Exhaust gas from a small two-stroke reaches its silencer through a flexible metal hose. We need the inlet end of that silencer: it closes the can and takes the hose.

The can is a welded aluminium tube, 70 mm outside and 68 mm inside. Measure forward from its front end. The hose's cuff has a 25 mm bore, is 24 mm long, covers 18 to 42, and is squeezed on by a clip. Gas pressure is about 0.05 bar. The engine rocks on rubber mounts, so the hose tugs at this end all the time. Gas flow should not meet a flat wall on its way in. There are two silencers on each aircraft, which makes 24 parts a year.

At 24 a year, a spinning tool or a die would not pay, so this is turned from aluminium 6061 bar in two chuckings. It also comes out as one piece, with no weld between cone and stub, where the hose tugs.

A 3 mm spigot, 67.9 mm across, centres it in the tube. The rim then matches the tube's 70 mm outside, and the joint is welded round. From there, a cone with a wall of about 2.5 mm leads down to the stub. Inside it follows the same slope, so the 22 mm bore opens into the can without a flat shoulder.

The stub is 25 mm across and runs straight from 12 to 42 mm. The 24 mm cuff seats fully on it and leaves 6 mm free before the cone. Its wall is 1.5 mm, to stand the clip's squeeze, and its outer edge is chamfered, 0.5 mm deep over 1 mm of length, to start the cuff.

The part in FreeCAD (millimetres):

```python
"""Silencer nose."""

import FreeCAD as App
import Part
from FreeCAD import Vector

PIPE_D = 25
CAN_D = 70
CAN_WALL = 1
CAN_STUB = 42


def half_section(points):
    """Points (radius, z) as a face to revolve about z."""
    corners = [Vector(r, 0, z) for r, z in points]
    return Part.Face(Part.makePolygon(corners + corners[:1]))


CAN_BORE = CAN_D - 2 * CAN_WALL
CAN_NOSE_OUTSIDE = [(CAN_BORE / 2 - 0.05, -3), (CAN_BORE / 2 - 0.05, 0), (CAN_D / 2, 0), (CAN_D / 2, 2), (PIPE_D / 2, 12), (PIPE_D / 2, CAN_STUB - 1), (PIPE_D / 2 - 0.5, CAN_STUB)]
CAN_NOSE_INSIDE = [(PIPE_D / 2 - 1.5, CAN_STUB), (PIPE_D / 2 - 1.5, 10), (CAN_BORE / 2 - 2, 0.5), (CAN_BORE / 2 - 2, -3)]

nose = half_section(CAN_NOSE_OUTSIDE + CAN_NOSE_INSIDE).revolve(Vector(0, 0, 0), Vector(0, 0, 1), 360)

result = nose
Part.show(result)
```
